- Standing ring gear for the first planetary stage of a robot joint, 3,000 a year.
- Three planets of 27 teeth, module 0.4, pressure angle 20°, 4 mm wide, circle inside it on radius 9. Their sun has 18 teeth.
- It sits in an aluminium support: bore 34 mm JS7 (±0.012), 4.5 mm deep, with a shoulder at the bottom. The wall round it is 2.5 mm thick.
- The planets' faces stand 0.25 mm inside both ends of that seat.
- At peak it must hold 2.7 N m in either direction, 62.5 N at each planet.
- The support warms with the motor and grows more than steel does.
- The planets enter from the open end during assembly.

Planets of 27 teeth round an 18-tooth sun need a ring of 72. The seat is shallow and its wall thin, so I avoid pins and screws and rely on a press fit alone.

The outside is 34.08 mm with a js7 band (±0.012), for 0.08 mm of interference, and 0.056 at the least. A 60 °C rise takes away about 0.02 mm of it. I estimate that the fit still holds 7 N m at the loose end of the tolerances, against 2.7 needed.

The press fit closes the ring a little, so its teeth are thinned by 0.04 mm to keep the planets free.

Contact stress is only about 450 MPa, as each planet lies inside the ring's curve. 42CrMo4 therefore needs no hardening, which could distort a rim 2.1 mm thick. The blank is turned, 4.5 mm long, and the teeth are broached straight through. A 0.4 mm chamfer at the open end leads the planets in.

The part in CadQuery (millimetres):

```python
"""First ring gear. Its press fit holds 13 N m when hot, against 2.7 at the peak."""

from math import acos, cos, degrees, pi, radians, sin, tan
import cadquery as cq

TIGHT = 0.08  # interference of the large rings
EDGE = 0.2
LEAD = 0.3
PLANET_BEARING = (3, 7, 2, 4.3)
M1 = 0.4
ANGLE1 = 20
RING1 = 72
FACE1 = 2 * PLANET_BEARING[2]
RING1_THINNING = 0.04  # more, as its press fit closes this ring
TOOTH_LEAD, WASHER_T, END_PLAY = 0.4, 0.15, 0.1
SIDE_ROOM = WASHER_T + END_PLAY
ROOM1 = FACE1 + 2 * SIDE_ROOM
RING1_D = 34
RING1_BORE = 28.1


def polar(radius, angle):
    return radius * cos(radians(angle)), radius * sin(radians(angle))


def spaced(count):
    return [360 * k / count for k in range(count)]


def chamfered(corners):
    """The points (radius, z) of a turned outline, with its chamfers."""
    points = [cq.Vector(corner[0] / 2, corner[1]) for corner in corners]
    outline = []
    for k, (corner, point) in enumerate(zip(corners, points)):
        neighbours = (points[k - 1], points[(k + 1) % len(points)])
        outline += [point + (other - point).normalized() * corner[2] for other in neighbours] if len(corner) > 2 else [point]
    return [(point.x, point.y) for point in outline]


def gear_outline(module, teeth, pressure_angle, thinning, tip, root):
    """Involute teeth, the first one on +x. With a negative thinning it is the hole of a ring gear."""
    pitch_r = module * teeth / 2
    base_r = pitch_r * cos(radians(pressure_angle))
    tip_r, root_r = tip / 2, root / 2

    def involute(radius):
        roll = acos(base_r / radius)
        return tan(roll) - roll

    def half(radius):
        return degrees((pi * module / 2 - thinning) / (2 * pitch_r) + involute(pitch_r) - involute(radius))

    radii = [root_r + (tip_r - root_r) * (k / 4) ** 1.5 for k in range(5)]
    step, foot = 360 / teeth, half(root_r)
    gear = cq.Workplane("XY").moveTo(*polar(root_r, -foot))
    for angle in spaced(teeth):
        gear = (
            gear.spline([polar(r, angle - half(r)) for r in radii[1:]], includeCurrent=True)
            .threePointArc(polar(tip_r, angle), polar(tip_r, angle + half(tip_r)))
            .spline([polar(r, angle + half(r)) for r in radii[-2::-1]], includeCurrent=True)
            .threePointArc(polar(root_r, angle + step / 2), polar(root_r, angle + step - foot))
        )
    return gear.close()


def ring_hole(module, teeth, pressure_angle, thinning, bore):
    return gear_outline(module, teeth, pressure_angle, -thinning, module * (teeth + 2.5), bore)


RING1_PROFILE = [(RING1_BORE, 0), (RING1_D + TIGHT, 0, LEAD), (RING1_D + TIGHT, ROOM1, EDGE), (RING1_BORE, ROOM1, TOOTH_LEAD)]

ring = cq.Workplane("XZ").polyline(chamfered(RING1_PROFILE)).close().revolve(360, (0, 0, 0), (0, 1, 0))
ring = ring.cut(ring_hole(M1, RING1, ANGLE1, RING1_THINNING, RING1_BORE).extrude(ROOM1))

result = ring
```
